- Upper arm bone of a humanoid robot: carried by the arm-twist drive, it holds the elbow drive.
- Datum: elbow axis z; x toward the shoulder.
- Twist drive: output face x = 113, pilot 32 mm, 3 mm high; eight M4 threads on a 44 mm circle; 5 mm key pin at z = -22.
- Elbow drive: 84 mm case bearing on z = -4 and lying below it, 70 mm neck above, eight M3 screws on 77 mm.
- A 3 mm cable bundle leaves the twist drive's centre and runs on to the elbow drive.
- The forearm folds to 130°; from 64 mm below the elbow it is up to 50 mm to each side of its axis.
- Covers: 2.9 mm tapping screws through (60, 0) and (77, 0), and M3 screws into the drive's ring at 39.5 mm radius, 90°, 180° and 270° from x.
- Peak 82 N m about z, from the elbow drive, and 82 N m about x, from the twist drive; 20 N m about y.
- 200 a year.

Folding the forearm to 130° brings it close to the bone, so the middle is a slim stem. A stem as wide as the 58 mm foot would hit the forearm. This one is 28 mm wide at its thick core, and 14 mm thick to make up for it. At full fold the forearm passes it by about 1.5 mm. The elbow's peak of 82 N m puts about 45 MPa in the core, and 68 MPa in the short neck between core and ring, which is 30 mm wide but only 8 mm thick. The twist drive's peak of 82 N m is harder on that neck, with about 155 MPa in shear. Together with the 20 N m about y this is an equivalent stress of about 270 MPa, and a thick block of 7075-T6 yields at about 440.

The cable is the other difficulty, because it comes out where the stem meets the foot. The window there is 20 mm wide but only 10 long, and lies where the sides have already spread. Two legs at least 14 mm wide and 8 mm thick remain, and 20 N m across them gives about 65 MPa. The twist drive's peak of 82 N m pushes one leg up and the other down; with their middles 34 mm apart, that is 2.4 kN on each. Over the window's 10 mm it bends each leg with 12 N m, which adds about 80 MPa. The 145 MPa or so in all is still less than the neck sees.

A pilot bored right through the foot would cut away what these legs stand on. Its seat is therefore blind, 4 mm deep in a 10 mm foot, and the cable passes through a 20 × 30 mm slot.

The yoke is milled from a block of 7075-T6, tumbled and anodised.

CAD program (OpenSCAD, mm):

```openscad
// Elbow yoke.

$fn = 96;
eps = 0.01;

UPPER_ARM = 262;
TWIST_DROP = 149;

CLEAR_M3 = 3.4;
CLEAR_M4 = 4.5;
DOWEL_SLIP = 0.05;

PILOT_HIGH = 3;
BOLTS = 8;

// the small module
case = 84;
neck = 70;
case_circle = 77;
pilot = 32;
out_circle = 44;
ring = 8;
boss_m = 4;
dowel = boss_m + 1;
key = out_circle / 2;  // a pin on the bolt circle clocks the link, so that its zero survives a repair
key_hole = dowel + DOWEL_SLIP;

FOOT_THICK = 10;
// where the cable leaves a yoke
WINDOW_HALF = 10;
WINDOW_CORNER = 4.5;
ELBOW_WINDOW = 10;
// in the foot of an arm's yoke
PILOT_DEEP = PILOT_HIGH + 1;
SLOT_HALF = 15;
SLOT_CORNER = 8;
STEM = 7;
STEM_HALF = 15;
BICEPS_POSTS = [[60, 0], [77, 0]];
ELBOW_COVER_POSTS = [for (a = [90, 180, 270]) 79 / 2 * [cos(a), sin(a)]];

reach = UPPER_ARM - TWIST_DROP;
inner = reach - FOOT_THICK;
half = out_circle / 2 + 7;
high = ring / 2 + 6;
waist = [
    [52, STEM_HALF + 12, -12],
    [76, STEM_HALF + 12, -12],
    [inner - 3, out_circle / 2 + 4, 3]
];

// A bolt circle; its first hole lies half a step off the first axis.
function circle_of(diameter, count) =
    [for (k = [0 : count - 1]) let (a = (k + 0.5) * 360 / count) diameter / 2 * [cos(a), sin(a)]];

function way(a, b) =
    atan2(b[1] - a[1], b[0] - a[0]) + asin((a[2] - b[2]) / norm([b[0] - a[0], b[1] - a[1]]));

function on(peg, w) = [peg[0] + peg[2] * sin(w), peg[1] - peg[2] * cos(w)];

// The outline of a band drawn anticlockwise round pegs [x, y, radius];
// it passes inside those of negative radius.
function belt(pegs) =
    let (n = len(pegs))
    [for (k = [0 : n - 1])
        let (
            peg = pegs[k],
            from = way(pegs[(k + n - 1) % n], peg),
            to = way(peg, pegs[(k + 1) % n]),
            side = peg[2] < 0 ? -1 : 1,
            turn = side * ((side * (to - from) + 720) % 360),
            steps = peg[2] == 0 ? 0 : max(1, ceil(abs(turn) / 2))
        )
        for (i = [0 : steps])
            on(peg, steps == 0 ? to : from + turn * i / steps)
    ];

module oblong(u0, u1, v0, v1, r) {
    translate([u0 + r, v0 + r])
        offset(r = r)
            square([u1 - u0 - 2 * r, v1 - v0 - 2 * r]);
}

// Extrudes an outline drawn in (y, z) between two levels along x.
module pad_x(low, high) {
    translate([low, 0, 0])
        rotate([90, 0, 90])
            linear_extrude(height = high - low)
                children();
}

module pad_z(half_height) {
    linear_extrude(height = 2 * half_height, center = true)
        children();
}

module holes_x(points, d, low, high) {
    pad_x(low, high)
        for (p = points) translate(p) circle(d = d);
}

module holes_z(points, d) {
    for (p = points)
        translate(p) cylinder(d = d, h = 2 * STEM + 2, center = true);
}

module yoke_plan() {
    polygon(belt(concat(
        [[0, 0, case / 2 + 2]],
        [for (w = waist) [w[0], -w[1], w[2]]],
        [[reach, -half, 0], [reach, half, 0]],
        [for (i = [len(waist) - 1 : -1 : 0]) waist[i]]
    )));
}

// The bore and holes for a module's case.
module case_seat() {
    cylinder(d = neck, h = 2 * STEM + 2, center = true, $fn = 180);
    holes_z(circle_of(case_circle, BOLTS), CLEAR_M3);
}

// The pilot's seat is blind, and the cable passes by a slot as wide as the window,
// so that both legs stand on the foot with their whole width.
module foot_holes() {
    pad_x(inner - eps, reach + eps)
        oblong(-WINDOW_HALF, WINDOW_HALF, -SLOT_HALF, SLOT_HALF, SLOT_CORNER);
    holes_x([[0, 0]], pilot, reach - PILOT_DEEP, reach + eps);
    holes_x(circle_of(out_circle, BOLTS), CLEAR_M4, inner - eps, reach + eps);
    holes_x([[0, -key]], key_hole, inner - eps, reach + eps);
}

// The cable leaves by a window under the foot.
module window() {
    pad_x(inner - ELBOW_WINDOW / 2, inner)
        oblong(-WINDOW_HALF, WINDOW_HALF, -high, high, WINDOW_CORNER);
    pad_z(STEM)
        oblong(inner - ELBOW_WINDOW, inner, -WINDOW_HALF, WINDOW_HALF, WINDOW_CORNER);
}

difference() {
    union() {
        pad_z(STEM) oblong(52, 85, 1 - STEM_HALF, STEM_HALF - 1, 5);
        pad_z(ring / 2) yoke_plan();
        pad_x(inner, reach) oblong(-half, half, -half, half, half - 9);
    }
    case_seat();
    foot_holes();
    window();
    holes_z(BICEPS_POSTS, CLEAR_M3);
    holes_z(ELBOW_COVER_POSTS, 3);
}
```
